- Job: close two air cylinders from below, feed them with opening air, and bolt a small gripper to its slide.
- Datum: middle of the base; x along the gripper, z up.
- Slide: two M5 screws at x ±20 and two 3 mm pins at x ±30, all at y 0.
- Block above, 70 × 28 mm: M4 threads at x ±4.5, y −3.5 and 7, for screws 20 long; two 3 mm dowels, 10 long, at x ±9, y 10.5, half in each block.
- Cylinders of 20 mm at x ±21, widening to 21.2 at the joint. Each piston rests on the block with a 10 mm pad, 1 mm high.
- Seals available: O-rings 22 × 1.5.
- Air: one M5 port in the front face, up to 7 bar.
- Every millimetre of height moves the load further from the slide.
- Indoors, dry. 200 a year.

Height is what I want to save, and the slide's M5 threads set it. A thread 8 mm deep, with its drilled end, reaches 10.8 mm. A block 14 mm high leaves 3.2 mm under the pistons.

I mill it from 6061 flat bar and anodise it, since 200 a year would not repay a casting tool. Round each cylinder a groove 1.15 mm deep squeezes the 1.5 mm ring by 23 %. Its inner edge, at 21.5 mm, stays just outside the widened bore.

The port breaks into a 3 mm gallery drilled through from end to end. From there 1.5 mm holes lead back and up into each cylinder, 7.5 mm off its axis. That is outside the resting pad, so air reaches the piston at once. Balls close the reamed mouths.

The four M4 heads are sunk 4.4 mm into the base, to keep the slide face flat.

The model, in FreeCAD:

```python
"""Lower block. Closes both cylinders and carries the opening air. Origin: middle of the base."""

from math import radians, tan
import FreeCAD as App
import Part
from FreeCAD import Vector

LENGTH, WIDTH = 70, 28
SEAM_Z = 14
EDGE = 0.3  # edge break
LEAD = 0.3  # lead-in of holes and shafts
DRILL_POINT = 118
PITCH = {2.5: 0.45, 3: 0.5, 4: 0.7, 5: 0.8}  # ISO 261 coarse threads
CLEAR = {2.5: 2.9, 3: 3.4, 4: 4.5, 5: 5.5}  # ISO 273 medium holes
TAP_ROOM = {2.5: 1, 3: 1, 4: 1.2, 5: 1.5}  # core hole beyond the thread
REAM_STOCK, REAM_ROOM = 0.2, 1  # drilled hole under a reamed one: narrower, deeper
PIN_PRESS = 0.01
BORE_X = 21
SEAM_GROOVE_D, SEAM_GROOVE_W, SEAM_GROOVE_DEPTH = 23.5, 2, 1.15
PORT_M, PORT_THREAD = 5, 5  # M5 x 0.8 ports for the 4 mm studs of ISO 16030
LOWER_PORT = (10.5, 5.5)
GALLERY_Y = -10
LOWER_GALLERY_Z = 4.5
GALLERY_D, GALLERY_BALL = 3, 3.175  # drilled from both ends and shut by 1/8 inch balls
CROSS_X, CROSS_D, CROSS_BALL = 27, 1.5, 2.03  # 0.08 inch balls in 2 H7 seats
FEED_Y, FEED_OVER = -4.5, 0.8  # upright holes into the cylinders
BALL_PRESS = 0.03
GALLERY_SEAT, CROSS_SEAT = 2.2, 1.7  # depths of the reamed ball seats
BODY_SCREWS = [(x, y) for y in (-3.5, 7) for x in (-4.5, 4.5)]
BODY_SINK_D = 7.5
BODY_SINK = 4.4
DOWEL_X, DOWEL_Y, DOWEL_D, DOWEL_L = 9, 10.5, 3, 10
MOUNT_X, MOUNT_M, MOUNT_THREAD = 20, 5, 8
MOUNT_PIN_X, MOUNT_PIN_DEPTH = 30, 5  # 3 H7, for ISO 2338 pins; masked for anodising
SIDES = (-1, 1)
UP = Vector(0, 0, 1)
DOWN = Vector(0, 0, -1)
FRONT = Vector(0, -1, 0)
LEFT = Vector(-1, 0, 0)


def point_length(d):
    return d / 2 / tan(radians(DRILL_POINT / 2))


def flat_hole(way, point, d, depth, lead=0):
    """Tools for a hole at that point of a face that looks that way."""
    tools = [Part.makeCylinder(d / 2, depth, point - way * depth, way)]
    if lead:
        tools.append(Part.makeCone(d / 2, d / 2 + lead, lead, point - way * lead, way))
    return tools


def drilled_hole(way, point, d, depth):
    tip = point - way * (depth + point_length(d))
    return flat_hole(way, point, d, depth) + [
        Part.makeCone(0, d / 2, point_length(d), tip, way)
    ]


def tapped_hole(way, point, m, depth, lead=0):
    return (drilled_hole(way, point, m - PITCH[m], depth + TAP_ROOM[m])
            + flat_hole(way, point, m, depth, lead))


def reamed_hole(way, point, d, depth):
    return (drilled_hole(way, point, round(d) - REAM_STOCK, depth + REAM_ROOM)
            + flat_hole(way, point, d, depth, LEAD))


def air_ways(port_x, port_z, gallery_z):
    """A port, the gallery that it breaks into, and a cross hole toward each cylinder."""
    tools = flat_hole(LEFT, Vector(-LENGTH / 2, GALLERY_Y, gallery_z), GALLERY_D, LENGTH)
    for s in SIDES:
        end = Vector(s * LENGTH / 2, GALLERY_Y, gallery_z)
        tools += flat_hole(Vector(s, 0, 0), end, GALLERY_BALL - BALL_PRESS, GALLERY_SEAT)
    for s in SIDES:
        mouth = Vector(s * CROSS_X, -WIDTH / 2, gallery_z)
        tools += drilled_hole(FRONT, mouth, CROSS_D, WIDTH / 2 + FEED_Y + FEED_OVER)
        tools += flat_hole(FRONT, mouth, CROSS_BALL - BALL_PRESS, CROSS_SEAT)
    tools += tapped_hole(FRONT, Vector(port_x, -WIDTH / 2, port_z), PORT_M, PORT_THREAD, LEAD)
    return tools


block = Part.makeBox(LENGTH, WIDTH, SEAM_Z, Vector(-LENGTH / 2, -WIDTH / 2, 0))
block = block.makeChamfer(EDGE, [e for e in block.Edges if e.BoundBox.ZLength > SEAM_Z / 2])
block = block.makeChamfer(EDGE, [e for e in block.Edges if e.BoundBox.ZLength < 0.01])

tools = air_ways(*LOWER_PORT, LOWER_GALLERY_Z)

# Seam face: ring grooves, air feeds and dowels
for s in SIDES:
    floor = Vector(s * BORE_X, 0, SEAM_Z - SEAM_GROOVE_DEPTH)
    outer = Part.makeCylinder((SEAM_GROOVE_D + SEAM_GROOVE_W) / 2, SEAM_GROOVE_DEPTH, floor)
    inner = Part.makeCylinder((SEAM_GROOVE_D - SEAM_GROOVE_W) / 2, SEAM_GROOVE_DEPTH, floor)
    tools.append(outer.cut(inner))
for s in SIDES:
    tools += drilled_hole(UP, Vector(s * CROSS_X, FEED_Y, SEAM_Z),
                          CROSS_D, SEAM_Z - LOWER_GALLERY_Z + FEED_OVER)
for s in SIDES:
    tools += reamed_hole(UP, Vector(s * DOWEL_X, DOWEL_Y, SEAM_Z),
                         DOWEL_D - PIN_PRESS, DOWEL_L / 2)

# Base: body screws, and the machine face with 2 x M5 and 2 x 3 H7
for x, y in BODY_SCREWS:
    tools += flat_hole(DOWN, Vector(x, y, 0), CLEAR[4], SEAM_Z)
    tools += flat_hole(DOWN, Vector(x, y, 0), BODY_SINK_D, BODY_SINK)
for s in SIDES:
    tools += tapped_hole(DOWN, Vector(s * MOUNT_X, 0, 0), MOUNT_M, MOUNT_THREAD)
for s in SIDES:
    tools += reamed_hole(DOWN, Vector(s * MOUNT_PIN_X, 0, 0), DOWEL_D, MOUNT_PIN_DEPTH)

for tool in tools:
    block = block.cut(tool)

result = block.removeSplitter()
Part.show(result)
```
